- In the lid lock of a steam autoclave, this pin guides a sliding bolt behind a bracket and anchors a plastic block in front of it.
- Datum: the bracket's middle, front positive. Its two cheeks are 2 mm thick, with outsides at ±30 mm.
- Rear cheek: 6.2 mm hole. Front cheek: 3.4 mm hole on the same axis.
- Bolt: 8 mm thick, from −38.3 to −30.3 mm. It slides 6 mm across the pin on a slot 6.3 mm wide, pushed with up to about 23 N, and must not come off to the rear.
- Block: against the front cheek. An M3 × 20 screw with a locking patch passes through it, with its head seated at 39 mm.
- The pin goes in from the rear.
- Warm, damp air, no lubrication.
- 2,000 a year.

Two jobs lie on one axis, so one pin does both. It is turned from 6 mm bright bar in 304, which resists damp. The drawn surface is left as it is and runs in the bolt's 6.3 mm slot.

- **Front end:** it stops against the inside of the front cheek, at 28 mm, because the hole there is only 3.4 mm. The screw draws block, cheek and pin together, and the rear cheek steadies the pin close to the bolt.
- **Thread:** M3, 10.5 mm deep. The screw's tip comes to 39 − 20 = 19 mm, so it engages 9 mm and has 1.5 mm to spare before the thread ends.
- **Rear end:** a groove 5 mm in diameter and 0.75 mm wide takes a standard clip. The clip leaves the bolt 0.3 mm of play on each face, so it slides without rattling far.
- **Length:** 69 mm, which leaves 1.7 mm of metal behind the groove.
- **Hold against turning:** the screw's locking patch drags the pin round with it, and on a plain pin a tool finds only the smooth round shank to grip. So the rear end has a screwdriver slot 1 mm wide and 1 mm deep, which stops 0.7 mm short of the groove. A blade in it holds the pin while the screw is driven from the front.

CAD program (FreeCAD, mm):

```python
"""Guide pin."""

import FreeCAD as App
import Part
from FreeCAD import Vector

SHEET = 2
LID_BRACKET = dict(half=30, web=12.5, tip=-7, arc=147.8, end=189, screws=[(172, -9), (172, 9)])
SHAFT_D = 6
CHEEK = LID_BRACKET["half"]
BOLT_T = 8
BOLT_PLAY = 0.3
CLIP_D = 5
CLIP_T = 0.7
BOLT_Z = -CHEEK - BOLT_PLAY - BOLT_T
GUIDE_CLIP = BOLT_Z - BOLT_PLAY - CLIP_T
GUIDE_TAPPED = 10.5
GUIDE_SLOT = (1, 1)  # width and depth; a screwdriver holds the pin here against the screw's locking patch
GUIDE = [(SHAFT_D - 0.8, GUIDE_CLIP - 1.7), (SHAFT_D, GUIDE_CLIP - 1.3), (SHAFT_D, GUIDE_CLIP), (CLIP_D, GUIDE_CLIP), (CLIP_D, GUIDE_CLIP + CLIP_T + 0.05), (SHAFT_D, GUIDE_CLIP + CLIP_T + 0.05),
         (SHAFT_D, CHEEK - SHEET - 0.2), (SHAFT_D - 0.4, CHEEK - SHEET)]


def revolved(profile):
    points = [Vector(0, 0, profile[0][1])]
    points += [Vector(d / 2, 0, z) for d, z in profile]
    points += [Vector(0, 0, profile[-1][1]), points[0]]
    face = Part.Face(Part.makePolygon(points))
    return face.revolve(Vector(0, 0, 0), Vector(0, 0, 1), 360)


top = GUIDE[-1][1]
pin = revolved(GUIDE)
hole = revolved([(2.5, top - GUIDE_TAPPED - 2), (2.5, top - GUIDE_TAPPED), (3, top - GUIDE_TAPPED), (3, top)])
wide, deep = GUIDE_SLOT
slot = Part.makeBox(2 * SHAFT_D, wide, deep + 1, Vector(-SHAFT_D, -wide / 2, GUIDE[0][1] - 1))

result = pin.cut(hole).cut(slot)
Part.show(result)
```
